- Carries the two rear wheels of a pool robot and lets them steer passively about a vertical axis.
- Datum: that axis, at the roof of the tray's wheel well. With the wheels straight, x runs along the axle to the right wheel, y to the robot's tail, and z up; left and right are as seen facing the tail.
- Bush in the roof: bore 8.5 mm, narrowing to 8.3 mm, 11 mm high, open on top.
- Axle: 8 mm, fixed, 33 mm below the roof, crossing the steering axis. The wheel hubs begin 12 mm to each side. A spring on the axle's right end brakes the right wheel, and this drag steers the carrier. The spring pulls the axle to the right with about 3 N; a knurl in the right cheek must hold it, so that the left wheel stays free.
- Straight-ahead stop: a face at y = -3 mm, from x = 32 to 40 mm, reaching 3 mm below the roof.
- Skew stop: a 6 mm pin, 4 mm below the roof, at a radius of 24, 33 or 42 mm and a bearing of 20.5, 22.5 or 26.2° from x toward y. It must end the swing at 6, 12 or 18°.
- Load: 62 N when set down full of water. Under water only about 6 N mm turns it.
- Chlorinated water; 60,000 a year.

Only 6 N mm turns this piece, so I mould it in acetal, which slides well on the tray without grease. Kingpin, cheeks and steering arm come in one shot; a slide forms the axle's holes.

The kingpin is 8 mm at its root and stands 0.3 mm above the bush, so a washer and screw on top can't clamp it. An 11 mm raised face, 0.4 mm high, takes the load close to the axis and keeps friction small.

The arm is 6 mm wide, because its side then lies on the straight-ahead stop at 0° and on the pin at each set angle. It reaches 46 mm, past the farthest pin.

Two cheeks, 3 mm thick at the axle, fit between the hubs with about 0.3 mm of play each. Their holes are 7.92 mm, to grip the axle. A middle web ties them together and ends 4 mm above the axle.

CAD program (build123d, mm):

```python
"""Steering carrier. The rear wheels' carrier. The drag of its braked right wheel skews it on the run to -y, and squares it on the run back.

The origin is on the steering axis at floor level, 57 mm below the roof of the wheel well; z is up, and the steering arm points along x."""

import math
from build123d import *

DRAFT = 1
FINE_DRAFT = 0.6  # ribs, fins and bores
PLAY = 0.25  # between mouldings
BIG_PILOT = 2.9  # ST3.5
WHEEL_R = 24
HUB_WIDTH = 24
AXLE_D = 8
REAR_X = 24
ROOF_Z = 57
KINGPIN_D, KINGPIN_TOP, THRUST, TILLER_WIDTH = 8, 68, (11, 0.4), 6


def slope(degrees):
    return math.tan(math.radians(degrees))


def outline(corners, inset=0, z=0, plane=Plane.XY):
    """A face with these corners (x, y, radius), counted anticlockwise, moved in by inset."""
    points, arcs = [Vector(x, y) for x, y, *_ in corners], []
    for k, (here, (_, _, radius)) in enumerate(zip(points, corners)):
        come, go = (here - points[k - 1]).normalized(), (points[(k + 1) % len(points)] - here).normalized()
        turn = math.atan2(come.cross(go).Z, come.dot(go))
        inward = Vector(-come.Y - go.Y, come.X + go.X).normalized()
        here += inward * (inset / math.cos(turn / 2)) + Vector(0, 0, z)
        radius = max(radius - math.copysign(1, turn) * inset, 0.5) if radius else 0
        reach, bulge = radius * abs(math.tan(turn / 2)), math.copysign(radius / math.cos(turn / 2) - radius, turn)
        arcs.append((here - come * reach, here + inward * bulge, here + go * reach))
    edges = []
    for arc, following in zip(arcs, arcs[1:] + arcs[:1]):
        if (arc[0] - arc[2]).length > 1e-6:
            edges.append(Edge.make_three_point_arc(*arc))
        edges.append(Edge.make_line(arc[2], following[0]))
    return plane.from_local_coords(Face(Wire(edges)))


def oblong(width, length, radius=0, x=0, y=0):
    return [(x + i * width / 2, y + j * length / 2, radius) for i, j in ((1, -1), (1, 1), (-1, 1), (-1, -1))]


class Pad(BasePartObject):
    """An outline at z0, drawn to z1 with draft: it narrows on the way."""

    def __init__(self, corners, z0, z1, draft=DRAFT, inset=0, plane=Plane.XY, mode=Mode.ADD):
        ends = [outline(corners, inset, z0, plane), outline(corners, inset + abs(z1 - z0) * slope(draft), z1, plane)]
        solid = Solid.make_loft([f.outer_wire() for f in ends], True) if draft else Solid.extrude(ends[0], plane.z_dir * (z1 - z0))
        super().__init__(solid, mode=mode)


class Boss(BasePartObject):
    """A round boss or hole of diameter d at z0, which narrows toward z1."""

    def __init__(self, d, z0, z1, draft=DRAFT, plane=Plane.XY, mode=Mode.ADD):
        start, height = Plane(plane.origin + plane.z_dir * z0, plane.x_dir, plane.z_dir * (z1 - z0)), abs(z1 - z0)
        solid = Solid.make_cone(d / 2, d / 2 - height * slope(draft), height, start) if draft else Solid.make_cylinder(d / 2, height, start)
        super().__init__(solid, mode=mode)


ALONG_X = Plane.YZ  # sketches in y, z

plate, half = ROOF_Z - THRUST[1] - 3, REAR_X - HUB_WIDTH / 2 - PLAY
with BuildPart() as carrier:
    Pad([(8, 16, 7.5), (10, plate + 1, 0), (-10, plate + 1, 0), (-8, 16, 7.5)], -20, 20, 0, plane=ALONG_X)
    Pad(oblong(2 * half + 0.6, 40), plate + 1, 10, FINE_DRAFT, mode=Mode.INTERSECT)
    with GridLocations(0, 22.4, 1, 2):
        Pad(oblong(2 * half - 6.6, 20), plate, 10, -FINE_DRAFT, mode=Mode.SUBTRACT)
    Pad(oblong(2 * half - 6.6, 10), WHEEL_R + 8, 10, -FINE_DRAFT, 0.1, mode=Mode.SUBTRACT)
    with BuildSketch(Plane.XY.offset(plate)):
        RectangleRounded(2 * half + 2, 21, 1)
        with Locations((23, 0)):
            Rectangle(46, TILLER_WIDTH)
    extrude(amount=3)
    Boss(THRUST[0], plate + 3, ROOF_Z, 0)
    Boss(KINGPIN_D, ROOF_Z, KINGPIN_TOP + 0.3, FINE_DRAFT)
    Boss(BIG_PILOT, KINGPIN_TOP + 1, plate + 2, FINE_DRAFT, mode=Mode.SUBTRACT)
    with Locations((0, 0, WHEEL_R)):
        Boss(AXLE_D - 0.08, -20, 20, 0, ALONG_X, Mode.SUBTRACT)

result = carrier.part
```
